A small quadcopter needs a roof that ties its three posts together and carries the battery.

- Datum: middle of the boards below, nose toward -y, millimetres.
- Post axes: (±12, -35) and (0, 35.5). The posts are 3.5 across, with M2 threads; screws enter from above.
- The battery is held by a 10 mm strap and pressed on with 25 N at (0, -2.9).
- A camera 19 wide sits between the front posts. It tilts about a cross axis at y = -28.3, 11.5 below the roof's underside, and its lens looks forward and up.
- Mass: 3 g at most.
- Quantity: 5,000 a year, and no money for a die.

The push bends this plate over the 70.5 mm between front and rear posts, and that decides the metal. The front posts together carry 25 × 38.4 / 70.5 = 13.6 N. At y = -5.5, beside the strap slots, the moment is 401 N·mm on 10.2 mm of remaining width. In 1 mm sheet that is about 240 MPa. The rear V-shaped slot asks more: it is open from end to end, so near y = -14.1 only the 3.04 mm outside each end carry the moment. That is 285 N·mm on 6.1 mm, or about 280 MPa. 7075-T6 yields near 500, so it springs back.

Laser cutting needs no die and makes the many openings in the same pass. They keep the mass down, and none is narrower than the sheet is thick.

Two lobes reach forward to the front posts, and the edge between them falls back to y = -28.8 on the middle line, to open the view upward. Behind a waist the plate widens again to 23.2 mm, where two slots of 12.4 × 2.1 mm take the strap, and then tapers to the single rear post. The 2.2 mm screw holes are chamfered on top to lead the screws in.

The model, in build123d:

```python
"""Top plate."""

from functools import cache
from build123d import *

FRONT_POST = (12, -35.0)
REAR_POST = (0, 35.5)
POSTS = [(-FRONT_POST[0], FRONT_POST[1]), FRONT_POST, REAR_POST]
PLATE_T = 1.0
M2_HOLE = 2.2
CUTTER_R = 0.6
HOLE_LEAD = 0.2  # on the side where the screw enters
STRAP_W = 2.1
TOP_EDGE = [(0, -28.8, 1), (6.3, -30.3, 0.8), (10.1, -37.8, 1.4), (13.8, -37.9, 2), (15.2, -33.5, 1.5), (11, -28.3, 2),
            (9.4, -14.2, 0.6), (11.6, -11.6, 1), (11.6, 4.6, 0.8), (7.2, 7.8, 0.6), (6.1, 20.5, 5), (1.8, 37.7, 1.8), (0, 37.7, 0)]
TOP_WINDOWS = [
    [(0.2, -26.0, CUTTER_R), (7.9, -27.7, CUTTER_R), (7.1, -19.7, CUTTER_R)],
    [(1.2, -10.6, 1), (3.1, -13.6, CUTTER_R), (6.2, -10.8, CUTTER_R), (5.4, -3.7, CUTTER_R), (1.2, -4.9, CUTTER_R)],
    [(1.2, -3.4, CUTTER_R), (5.3, -2.3, CUTTER_R), (3.3, 20.2, 0.9), (1.3, 20.2, 0.9), (1.3, 0.8, 1), (1.9, -0.6, 0.5), (1.2, -1.8, 1)],
]
TAIL_WINDOW = [(0, 25.3, 0), (2.5, 25.3, CUTTER_R), (0, 33.6, CUTTER_R)]
CHEVRONS = [(-22.9, (6, -17.6), 1.4), (-19.1, (5.7, -14), 1.4)]  # apex, end, width
TOP_STRAP_X, TOP_STRAP_Y, TOP_STRAP_L = 9.2, -2.9, 12.4
FINE_W = 1.0
FINE_SLOTS = [((0, -13.9), (0, -11.5)), ((-1.1, -12.8), (1.1, -12.8)), ((-0.6, -15.7), (0.6, -15.7))]  # as wide as the sheet is thick
TOP_HOLES = [(at, M2_HOLE) for at in POSTS]


def rounded(corners):
    """A polygon through (x, y, radius) corners."""
    with BuildSketch() as sketch:
        with BuildLine():
            FilletPolyline([c[:2] for c in corners], radius=[c[2] for c in corners], close=True)
        make_face()
    face = sketch.face()
    return face if face.normal_at().Z > 0 else -face


def both_sides(half):
    """The corners of a left half, and their mirror images."""
    return [c for c in half if c[0] or c[2]] + [(-x, y, r) for x, y, r in reversed(half) if x]


def chevron(apex, end, width):
    """A V-shaped slot that points to the nose."""
    with BuildSketch() as sketch:
        for side in (1, -1):
            SlotCenterPoint((side * end[0] / 2, (apex + end[1]) / 2), (0, apex), width)
    return sketch.sketch


def slots(ends, width):
    """Straight slots, each between two points."""
    with BuildSketch() as sketch:
        for a, b in ends:
            SlotCenterPoint((Vector(a) + Vector(b)) / 2, b, width)
    return sketch.sketch


def top_outline():
    """Two front lobes, a waist, the strap wings and a pointed tail."""
    return rounded(both_sides(TOP_EDGE))


def top_windows():
    """The openings of the top plate: lightening windows, chevrons and two slots for a battery strap."""
    with BuildSketch() as windows:
        add([rounded(corners) for corners in TOP_WINDOWS])
        with Locations((TOP_STRAP_X, TOP_STRAP_Y)):
            SlotOverall(TOP_STRAP_L, STRAP_W, rotation=90)
        mirror(about=Plane.YZ)
        add(rounded(both_sides(TAIL_WINDOW)))
        for slot in CHEVRONS:
            add(chevron(*slot))
    return windows.sketch


@cache
def make_top_plate():
    """The roof over boards and camera, which ties the three posts together."""
    with BuildPart() as plate:
        extrude(top_outline(), PLATE_T, dir=(0, 0, 1))
        extrude(top_windows(), PLATE_T, dir=(0, 0, 1), mode=Mode.SUBTRACT)
        extrude(slots(FINE_SLOTS, FINE_W), PLATE_T, dir=(0, 0, 1), mode=Mode.SUBTRACT)
        for at, d in TOP_HOLES:
            with Locations((*at, PLATE_T)):
                CounterSinkHole(d / 2, d / 2 + HOLE_LEAD, PLATE_T, 90)
    return plate.part


result = make_top_plate()
```
